On a drone's landing gear a level rung joins two legs. At each end of the lower rung we need a clamp that ties rung to leg at a right angle, made so that a bent tube can be swapped in the field.

Take the crossing of the two axes as datum.
- Leg: 20 mm tube, 1.5 mm wall, running through.
- Rung: 16 mm tube, 1 mm wall, starting 10 mm from the datum.
- Both have 4.1 mm holes, square to the plane of the two tubes, in both walls: the leg's at the datum, the rung's at 24 mm.

Two people lift the full craft by its lower rungs, which puts 96 N on each joint, along the leg. Mud, sun and fertiliser are normal. If the clamp divides in two, both pieces should be alike: 12,000 pieces a year at two per joint.

The clamp splits in the plane of the two axes. It is symmetrical about the rung, so the same half turned over makes the other side, and one mould serves all. PA6-GF30 is stiff, doesn't corrode and moulds well at this volume.

Friction alone could let a tube slide or turn. Each half therefore has two pegs, tapering from 4 to 3.8 mm, that enter the tubes' holes by 1.8 mm. Lifting shears the leg's two pegs with 96 N / 23 mm² = 4 MPa.

The walls are 2.2 mm. The half runs 44 mm along the leg and reaches 34 mm from the leg's axis along the rung. A web fills the two corners and carries an M3 hole in each, 14.7 mm to the side and 16.7 mm out, close to both tubes.

Each half stops 0.3 mm short of the joint plane, so the screws tighten on the tubes and not on plastic. Draft lets it leave the mould in one pull.

CAD program (CadQuery, mm):

```python
"""Rung tee."""

import math
import cadquery as cq

DRAFT = 1.5
LEG_D = 20
RUNG_D = 16
TEE_WALL, TEE_GAP, TEE_BOSS, TEE_RUN, TEE_BRANCH, PEG_D, PEG_AT = 2.2, 0.3, 3.7, 44, 24, 4, 14
WAIST = 20                              # length of the cones that cut the screw holes
CLEAR = {3: 3.4}


def tube(diameter, length):
    """A cylinder along x, centred on the origin."""
    return cq.Workplane("XY").cylinder(length, diameter / 2).rotate((0, 0, 0), (0, 1, 0), 90)


def tee_screws(run_d, branch_d):
    return [(s * (branch_d / 2 + TEE_WALL + 4.5), run_d / 2 + TEE_WALL + 4.5) for s in (-1, 1)]


def tee_room(run_d, branch_d, length):
    """What the two tubes take in a tee, less the pegs that enter their holes."""
    room = tube(run_d, length + 4).union(
        cq.Workplane("XY").circle(branch_d / 2).extrude(run_d / 2 + TEE_BRANCH + 2)
    )
    for d, z in ((run_d, 0), (branch_d, run_d / 2 + PEG_AT)):
        room = room.cut(
            cq.Solid.makeCone(PEG_D / 2 - 0.1, PEG_D / 2, 2.5, cq.Vector(0, d / 2 - 1.8, z), cq.Vector(0, 1, 0))
        )
    return room


def tee_half(run_d, branch_d, length):
    """Half a tee clamp, on +y: the run along x, the branch along z."""
    run, branch, top = run_d / 2 + TEE_WALL, branch_d / 2 + TEE_WALL, run_d / 2 + TEE_BRANCH
    joint = cq.Plane(origin=(0, TEE_GAP, 0), xDir=(-1, 0, 0), normal=(0, 1, 0))
    screws = tee_screws(run_d, branch_d)

    half = tube(2 * run, length + 2).union(cq.Workplane("XY").circle(branch).extrude(top + 1))
    half = half.intersect(
        cq.Workplane(joint).center(0, top / 2 - 10).rect(length, top + 20).extrude(20, taper=DRAFT)
    )

    # the web, lofted from its outline at the joint to the drafted one on top
    x, z = screws[1]
    outline = (
        cq.Sketch()
        .polygon([
            (x + 4, run - 5), (x + 4, z + 2.5), (branch - 4, top - 2),
            (4 - branch, top - 2), (-x - 4, z + 2.5), (-x - 4, run - 5), (x + 4, run - 5),
        ])
        .vertices(">>Y[1]")
        .fillet(4)
        .reset()
        .wires()
        .val()
    )
    height = TEE_BOSS - TEE_GAP
    drafted = outline.offset2D(-height * math.tan(math.radians(3)), "intersection")[0]
    web = cq.Solid.makeLoft([outline, drafted.moved(cq.Location((0, 0, height)))])
    half = half.union(cq.Workplane(obj=web.moved(joint.location)))

    # the corners between the web and the two tubes
    along_run = cq.selectors.BoxSelector(
        (-x - 5, 0, run - 1), (x + 5, TEE_BOSS + 0.3, run + 0.5), boundingbox=True
    )
    along_branch = [
        cq.selectors.BoxSelector(
            (s * (branch - 1), 0, run - 1), (s * (branch + 0.5), TEE_BOSS + 0.3, top - 2), boundingbox=True
        )
        for s in (-1, 1)
    ]
    half = half.edges(along_run + along_branch[0] + along_branch[1]).fillet(0.8)

    half = half.cut(tee_room(run_d, branch_d, length))
    d = CLEAR[3]
    for x, z in screws:
        half = half.cut(
            cq.Solid.makeCone(d / 2, d / 2 + 0.2, WAIST, cq.Vector(x, 0, z), cq.Vector(0, 1, 0))
        )
    return half


result = tee_half(LEG_D, RUNG_D, TEE_RUN)
```
